This frame swings a patient's foot about the ankle and carries a second drive beneath the foot. Origin at the ankle; x to the patient's left, z up towards the ankle from the drive.

On the right, a 12 mm square output turns it, with a shoulder at x = -123 and 7.4 mm of square. On the left, a pivot with an M10 thread has its shoulder at x = +123. Keep 225 mm clear between the arms.

The second drive must be set 16° to either side of the middle, always aimed at the ankle. Its pad stands 215 mm from the ankle; a slide made to suit your section needs 12 mm between pad and frame. A cone-pointed M8 knob locks it from outside, and 4 mm pins at ±20.5° end its way. Stay within 245 mm of the ankle.

Torque is 26 N m, peak 30; up to 230 N bears on the middle. A lead runs down the right arm: three M4 clip points at z = -30, -120 and -207, and two M3 for a guide near x = -100, z = -210. 400 a year; wiped with disinfectant.

The drive has to keep aiming at the ankle wherever it is set, so the middle of the frame is an arc about the ankle, with two straight arms rising from it. I make it from one piece of 8 mm stainless 304, 24 mm wide: laser-cut, rolled in the middle, then bent at both corners with 12 mm inside radius. Once the arms stand up, the rolls can't reach the ends of the arc.

The arc's middle line has a radius of 233 mm. Its inner face is at 229, which leaves 14 mm to the drive's pad, and its outer face is at 237. The arms leave 230 mm clear.

At the square hole, 30 N m over 672 mm³ gives 45 MPa. As a simple beam, the middle sees 230 x 238 / 4 = 13.7 N m; at a pin hole that is 64 MPa. The left pivot turns freely, so the right half of the middle also takes the whole 30 N m as twist: over the 20 mm of width left at a pin hole, 30 000 / (0.258 x 20 x 8²) = 91 MPa of shear. Together they make √(64² + 3 x 91²) = 170 MPa, under the 205 MPa at which 304 yields.

Square, M10 thread, pin holes and two 7 mm dimples for the knob's cone are made after forming, in one jig, because bending would move them. The guide's M3 threads go into the bar's edge. The arm ends are rounded.

CAD program (FreeCAD, mm):

```python
"""Swing frame."""

import math
import FreeCAD as App
import Part
from FreeCAD import Vector

THREAD_D = 10
ARM_X, FRAME_W, FRAME_T, FRAME_R = 119, 24, 8, 12
BOW_R, BOW_HALF = 233, 24  # the bar's middle is an arc about the ankle, so many degrees each way
B_SLANT = 16
SQUARE = 12
SADDLE_PLAY = (0.4, 0.4)
SADDLE_BOSS = 32
DIMPLE_D = 7
SIDE_PIN = (4, 12)
SIDE_OVER = 0.2
ARM_CLIPS, BOW_CLIP = (-30, -120), 5  # the last one beyond the end of the arc, clear of the saddle
GUIDE_SCREWS = (1, 14)
PRESS = 0.025
PITCH = {3: 0.5, 4: 0.7, 5: 0.8, 6: 1, 8: 1.25, 10: 1.5}
UP = Vector(0, 0, 1)


def sin(a):
    return math.sin(math.radians(a))


def cos(a):
    return math.cos(math.radians(a))


def tan(a):
    return math.tan(math.radians(a))


def polar(r, a, centre=(0, 0)):
    return centre[0] + r * cos(a), centre[1] + r * sin(a)


def mirrored(side):
    """The right side of an outline, and then its mirror image."""
    return [*side, *[(-p[0], p[1]) for p in reversed(side) if p[0]]]


def line(a, b):
    return Part.LineSegment(a, b).toShape()


def arc(a, b, c):
    return Part.Arc(a, b, c).toShape()


def frame_line(by):
    """Points along the bent strip, so far outside its middle line."""
    r = FRAME_R + FRAME_T / 2
    x = ARM_X - r
    centre = (x, (x * sin(BOW_HALF) - (BOW_R - r)) / cos(BOW_HALF))
    end = BOW_HALF - 90
    side = [
        (ARM_X + by, top),
        *[polar(r + by, a, centre) for a in (0, end / 2, end)],
        polar(BOW_R + by, end),
        (0, -BOW_R - by),
    ]
    return [Vector(x, -FRAME_W / 2, z) for x, z in mirrored(side)]


def frame_edges(p):
    return [
        line(p[0], p[1]),
        arc(p[1], p[2], p[3]),
        line(p[3], p[4]),
        arc(p[4], p[5], p[6]),
        line(p[6], p[7]),
        arc(p[7], p[8], p[9]),
        line(p[9], p[10]),
    ]


def bore(kind, at, along, d, depth, through=True, sink=0):
    """kind: drill, ream or tap; sink: a 90 degree countersink's diameter"""
    r = d / 2
    profile = [(0, -0.5)]
    profile += [(sink / 2 + 0.5, -0.5), (r, sink / 2 - r)] if sink else [(r, -0.5)]
    profile.append((r, depth))
    if through:
        profile.append((0, depth))
    else:
        pitch = PITCH[d] if kind == "tap" else 0
        pilot_r, deep = (d - pitch) / 2, depth + 3 * pitch
        if deep > depth:
            profile += [(pilot_r, depth), (pilot_r, deep)]
        profile.append((0, deep + pilot_r / tan(59)))
    points = [Vector(x, 0, z) for x, z in profile]
    tool = Part.Face(Part.makePolygon(points + points[:1])).revolve(Vector(), UP, 360)
    tool.Placement = App.Placement(at, App.Rotation(UP, along))
    return tool


BOW_IN, BOW_OUT = BOW_R - FRAME_T / 2, BOW_R + FRAME_T / 2


def on_bow(angle, r=BOW_R):
    """So many degrees to the left of the bow's middle; x runs along the bar, z toward the ankle."""
    turn = App.Rotation(Vector(0, 1, 0), -angle)
    return App.Placement(turn.multVec(Vector(0, 0, -r)), turn)


def bow_bore(kind, angle, *sizes):
    seat = on_bow(angle, BOW_OUT)
    return bore(kind, seat.Base, seat.Rotation.multVec(UP), *sizes)


SIDE_PIN_AT = B_SLANT + SIDE_OVER + math.degrees(math.atan2((SADDLE_BOSS + SIDE_PIN[0]) / 2, BOW_OUT + SADDLE_PLAY[1]))
bow_end = on_bow(-BOW_HALF, BOW_IN)
FRAME_CLIPS = [
    (Vector(FRAME_T / 2 - ARM_X, 5, ARM_CLIPS[0]), Vector(-1, 0, 0)),
    (Vector(-FRAME_T / 2 - ARM_X, -3, ARM_CLIPS[1]), Vector(1, 0, 0)),  # outside, away from the foot plate
    (bow_end.multVec(Vector(-BOW_CLIP, 0, 0)), bow_end.Rotation.multVec(Vector(0, 0, -1))),
]
SIDE_BORES = [bow_bore("ream", s * SIDE_PIN_AT, SIDE_PIN[0] - PRESS, FRAME_T) for s in (1, -1)]
GUIDE_BORES = [
    bore("tap", on_bow(-BOW_HALF).multVec(Vector(-x, -FRAME_W / 2, 0)), Vector(0, 1, 0), 3, 8, False)
    for x in GUIDE_SCREWS
]
FRAME_BORES = [
    bore("tap", Vector(ARM_X + FRAME_T / 2, 0, 0), Vector(-1, 0, 0), THREAD_D, FRAME_T),
    *[bow_bore("drill", s * B_SLANT, 3, 2.5, False, DIMPLE_D) for s in (1, -1)],
    *[bore("tap", at, along, 4, FRAME_T) for at, along in FRAME_CLIPS],
    *SIDE_BORES,
    *GUIDE_BORES,
]

top = FRAME_W / 2
outer, inner = frame_line(FRAME_T / 2), frame_line(-FRAME_T / 2)[::-1]
edges = [*frame_edges(outer), line(outer[-1], inner[0]), *frame_edges(inner), line(inner[-1], outer[0])]
frame = Part.Face(Part.Wire(edges)).extrude(Vector(0, FRAME_W, 0))

tips = [e for e in frame.Edges if e.CenterOfMass.z > top - 1e-4 and abs(e.Length - FRAME_T) < 1e-4]
frame = frame.makeFillet(top - 1, tips)

frame = frame.cut(Part.makeBox(2 * FRAME_T, SQUARE, SQUARE, Vector(-ARM_X - FRAME_T, -SQUARE / 2, -SQUARE / 2)))
for tool in FRAME_BORES:
    frame = frame.cut(tool)

result = frame
Part.show(result)
```
